Three small servo motors drive each robot's wrist. This is their rotor shaft, 4,500 a year.

Positions in mm from the motor's mounting face, positive toward the pinion:

- Front bearing: 12 bore, −11 to −3. Seal lip on 12, between −1 and 3.
- Rear bearing: 10 bore, −89 to −81; it is fitted from the rear.
- Rotor: 15 bore, −72 to −22, shrunk on from the rear.
- Pinion: 9 bore with a 3 mm key, from 4 to 32.5, held by an M3 end screw. Its teeth centre at 27.
- Brake disc: 9 bore with a 3 mm key, −104 to −92.
- Encoder magnet holder: 4 mm stem, 4 long, on the rear end. No steel may lie behind −107.

Peak torque is 4.8 N m, with up to 510 N of side force at the pinion's teeth. Top speed is 5,000 rpm.

Every neighbour slides on from one end, so the diameters step down both ways from the rotor's seat. That seat is 15.02 mm, which gives the rotor a shrink fit of 0.02. Behind it a 14 mm collar stops the rear bearing, yet lets the rotor pass.

The 12 mm front journal runs on to +4. It carries the bearing, then the seal, and ends as the pinion's stop.

The pinion's seat is the weak place. At the near end of its keyseat, 17 mm from the tooth load, bending is 8.7 N m. On the 7.2 mm left under the key, bending and twist make about 260 MPa. Tempered 42CrMo4 is far from yielding at that.

But the shaft turns under the side force, so the bending reverses at every turn, and fatigue decides. The worst spot is the step at +4, 23 mm from the tooth load: 11.7 N m on 9 mm make 164 MPa. A sharp tool would leave about 0.1 mm in the inside corner there and raise the stress some 2.8 times, to 460 MPa, so the shaft could crack in time under peak loads. The corner therefore has a 0.25 mm radius; the 0.3 mm chamfer in the pinion's bore clears that. Even so the corner raises the stress about 2.2 times, to 360 MPa. Bar tempered to a tensile strength of 1,000 MPa bears about 430 MPa of reversed bending on a turned surface, so the margin at peak torque is about 1.2.

The step at −11, behind the front bearing, has the same radius, and the bearing's own corner clears it. There 16.5 N m on 12 mm make 97 MPa, which the corner raises to about 220.

The shaft is turned from bar, the keyseats are milled and the bearing seats ground. The front end has an M3 thread, and the rear a 4 mm hole for the magnet holder. Total length is 139 mm.

The model, in CadQuery:

```python
"""Small motor shaft."""

import math
import cadquery as cq

CHAMFER = 0.3
K5 = 0.003
CORNER_RADIUS = 0.25  # against fatigue; the 0.3 chamfers in the pinion's and the bearing's bores clear it
SHRINK = 0.00125  # a rotor's interference, as a share of its bore
PITCH = {3: 0.5, 4: 0.7, 5: 0.8, 6: 1, 8: 1.25, 10: 1.5, 12: 1.75, 16: 2}
TAP_DRILL = {3: 2.5, 4: 3.3, 5: 4.2, 6: 5, 8: 6.8, 10: 8.5, 12: 10.2, 16: 14}
KEYS = {9: (3, 1.8, 1.4), 10: (3, 1.8, 1.4), 12: (4, 2.5, 1.8), 17: (5, 3, 2.3), 19: (6, 3.5, 2.8), 22: (6, 3.5, 2.8)}  # DIN 6885 by shaft: width, depth in the shaft, depth in the hub
BEARINGS = {"6000": (10, 26, 8), "6001": (12, 28, 8)}

spigot_height = 3
front, stack, rear, brake = 22, 50, 20, 22  # lengths of the shields, the stack and the brake
front_bearing, rear_bearing = BEARINGS["6001"], BEARINGS["6000"]
seal = (12, 22, 4)
body = 15  # the shaft under the rotor
shaft = 9
shaft_length = 28
key_length = 16
end_screw = 3
SHIELD_WEB, WAVE_SPRING, BRAKE_HUB_LENGTH = 2, 1, 12
HOLDER_STEM = (4, 4)
SHAFT_SETBACK = 7

back = -(front + stack + rear + brake)  # the rear face of the brake
shoulder = spigot_height + 1  # where a pinion stops on the shaft
front_bearing_floor = seal[2] - spigot_height + SHIELD_WEB  # depth of the front bearing's shoulder behind the mounting face
brake_hub = rear_bearing[0] - 1


def keyseat(shaft, middle, length):
    """The seat for a key in a shaft, toward +x."""
    width, depth, _ = KEYS[shaft]
    return (
        cq.Workplane("YZ", origin=(shaft / 2 - depth, 0, middle))
        .slot2D(length, width, 90)
        .extrude(shaft / 2 + depth)
    )


# heights of the steps
tail, tip = back + SHAFT_SETBACK, shoulder + shaft_length
first = -front_bearing_floor - front_bearing[2]
brake_face = back + brake
second = brake_face + SHIELD_WEB + WAVE_SPRING + rear_bearing[2]

# radii
end_r = brake_hub / 2 - 0.005
rear_r = rear_bearing[0] / 2 + K5
collar_r = (rear_bearing[0] + 0.25 * (rear_bearing[1] - rear_bearing[0])) / 2
body_r = body * (1 + SHRINK) / 2
front_r = front_bearing[0] / 2 + K5
shaft_r = shaft / 2 - 0.005

part = (
    cq.Workplane("XZ")
    .polyline([
        (0, tail),
        (end_r - CHAMFER, tail), (end_r, tail + CHAMFER),
        (end_r, brake_face), (rear_r, brake_face),
        (rear_r, second),
        (collar_r - CHAMFER, second), (collar_r, second + CHAMFER),
        (collar_r, second + 4), (body_r, second + 4),
        (body_r, first - CHAMFER), (body_r - CHAMFER, first),
        (front_r, first),
        (front_r, shoulder - CHAMFER), (front_r - CHAMFER, shoulder),
        (shaft_r, shoulder),
        (shaft_r, tip - CHAMFER), (shaft_r - CHAMFER, tip),
        (0, tip),
    ])
    .close()
    .revolve(360, (0, 0, 0), (0, 1, 0))
)

# The two steps in front of the rotor, which the side force at the pinion bends
for height in (shoulder, first):
    rings = part.edges("%CIRCLE").filter(lambda e: abs(e.Center().z - height) < 0.01)
    part = rings.sort(lambda e: e.radius())[0].fillet(CORNER_RADIUS)  # the smallest ring is the inside corner

# For the pinion and for the brake
part = part.cut(keyseat(shaft, shoulder + shaft_length / 2, key_length))
part = part.cut(keyseat(brake_hub, brake_face - BRAKE_HUB_LENGTH / 2, 10))

# Tapped hole for the end screw
pilot = TAP_DRILL[end_screw] / 2
floor = tip - 2.5 * end_screw
end = floor - 2 * PITCH[end_screw]
tapped = (
    cq.Workplane("XZ")
    .polyline([
        (0, end - pilot * math.tan(math.radians(20))),
        (pilot, end),
        (pilot, floor),
        (end_screw / 2, floor),
        (end_screw / 2, tip + 0.1),
        (0, tip + 0.1),
    ])
    .close()
    .revolve(360, (0, 0, 0), (0, 1, 0))
)

# Bore for the holder's stem
bore = (
    cq.Workplane("XY", origin=(0, 0, tail))
    .circle(HOLDER_STEM[0] / 2)
    .extrude(HOLDER_STEM[1] + 0.3)
)

result = part.cut(tapped).cut(bore)
```
